The skids of our drone lean outward, so a landing tries to spread them. Two level members, one ahead and one behind, tie them together near the ground. This is that member.

Where it runs, the skids' axes are 548 mm apart. The skids are 25 mm tubes and cross it 12° off square. A split clamp on each skid offers a round seat of 20 mm bore, which reaches to 40 mm from the skid's axis. The member must not touch the skid itself.

A 3 g landing pulls it with about 240 N. It should weigh little, since every gram costs liquid carried. Mud, stubble and fertiliser reach it daily. 600 a year.

A straight pull of 240 N asks for almost no metal; the clamps' seats ask for 20 mm outside. So it is a plain drawn tube of 6063, 20 mm with a 1.5 mm wall, sawn square and anodised. There are no holes, so nothing has to be lined up when the clamps close.

The wall has 87 mm² of section, which makes the pull 2.8 MPa. It is there to keep the tube round under the clamps and to survive stubble. The tube weighs about 0.12 kg; a solid bar would weigh 0.44 kg.

At 515 mm it ends 16.5 mm from each skid's axis. That clears the skid's 12.5 mm radius even on the side where the skid slopes toward it, and leaves 23.5 mm of tube in each seat. The grip there is friction alone, so a pull test should confirm it.

CAD program (CadQuery, mm):

```python
"""Cross tube."""

import math
import cadquery as cq

SKID_D = 25
SKID_X = 286
SKID_Z = 20
SKID_LEAN = 16
RUNG_D = 20
RUNG_WALL = 1.5
RUNG_Z = 62


def tan(degrees):
    return math.tan(math.radians(degrees))


def leg_x(z):
    return SKID_X - (z - SKID_Z) * tan(SKID_LEAN)


RUNG_HALF = leg_x(RUNG_Z) - SKID_D / 2 - 4

result = (
    cq.Workplane("YZ")
    .circle(RUNG_D / 2)
    .circle(RUNG_D / 2 - RUNG_WALL)
    .extrude(RUNG_HALF, both=True)
)
```
